Four of these strips form the square door seal of a dry-storage cabinet. They also carry the magnets that hold the door shut, so the seal has to close without the lock.

Heights count from the door's back face. Steel keepers 12 mm wide face the door at 9.2 mm all round when it is shut. The seal's centre line is a square of 342 mm, directly opposite the keepers.

The door bars have a slot on that line: a mouth 3 mm wide and 1.5 mm deep, opening into a pocket 5.6 mm wide that ends 4.7 mm down. At the corners the pocket continues without the narrow mouth.

The magnet is a flexible strip, 9 x 3 mm, which pulls 35 N per metre through a 0.5 mm gap. When locked, the door can still move out by 0.2 mm, and the seal must follow it.

Make it replaceable by hand. It sees 5 to 40 °C and mild detergent. Quantity: 8,000 strips a year.

One constant section does every job here, so the strip is extruded in TPE. It is cut at 45 degrees, 354 mm on the long side and 330 mm on the short, and the four strips are welded into a closed square.

The foot has a 4.6 mm barb behind a 2.6 mm neck. It squeezes through the 3 mm mouth and catches behind it, yet pulls out by hand for replacement.

Above the 12 mm base, each side folds inward as a bellows with walls of 0.5 mm, so that the magnet can move toward the keeper. The free height is 9.7 mm against a gap of 9.2 mm, which squeezes the seal by 0.5 mm. With the lock's 0.2 mm of play taken up, 0.3 mm remains.

The magnet chamber's outer wall is 0.5 mm, the gap at which the magnet is rated. All round, that gives a gross pull of 48 N (4 x 0.342 m x 35 N/m). The bellows' push takes nothing from it, because the magnets sit on the keeper side of the bellows and are pressed onto the keepers by it. With the lock open, the push only eases the door out by about half a millimetre, until the bellows is slack, and the magnets keep the seal closed.

The chamber is 9.4 x 3.2 mm. At 9 x 3 mm, the magnet's own size, it would leave no clearance for sliding in a strip about 350 mm long. The extra height comes off the wall between magnet and bellows, which is 0.4 mm instead of 0.6 mm, and the outer wall stays at 0.5 mm. The magnet draws itself up against that outer wall, so the clearance does not widen its gap to the keeper.

The part in build123d (millimetres):

```python
"""Gasket strip."""

from build123d import *

SIZE = 400
FRAME = 35
OPENING = SIZE - 2 * FRAME
WALL = 1.5
GASKET_W = 12
MAGNET = (9, 3)
MAGNET_PLAY = (0.4, 0.2)  # lets the magnet slide in; the height is added on the bellows side
KEEPER_L, GASKET_L = OPENING + GASKET_W, OPENING + 2 * GASKET_W
GASKET_HALF = [(0.5, -4.2), (2.3, -2.1), (2.3, -WALL), (1.3, -WALL), (1.3, 0), (6, 0), (6, 1), (2, 3.3), (6, 5.6), (6, 9.1), (5.4, 9.7)]
BELLOWS_HALF, MAGNET_AT = [(5, 1), (1, 3.3), (5, 5.6)], 7.7


def gasket_section():
    """Barbed foot, a deep bellows fold of 0.5 wall at each side, and magnet chamber; y counts from the door's back face."""
    with BuildSketch() as section:
        for half, mode in ((GASKET_HALF, Mode.ADD), (BELLOWS_HALF, Mode.SUBTRACT)):
            Polygon(*half, *[(-x, y) for x, y in half[::-1]], align=None, mode=mode)
        with Locations((0, MAGNET_AT - MAGNET_PLAY[1] / 2)):
            Rectangle(MAGNET[0] + MAGNET_PLAY[0], MAGNET[1] + MAGNET_PLAY[1], mode=Mode.SUBTRACT)
    return section.sketch


section = gasket_section()

with BuildPart() as part:
    extrude(section, GASKET_L / 2 + 1, both=True)
    for s in (-1, 1):
        split(bisect_by=Plane((0, 0, s * KEEPER_L / 2), z_dir=(-1, 0, -s)))

result = part.part
```
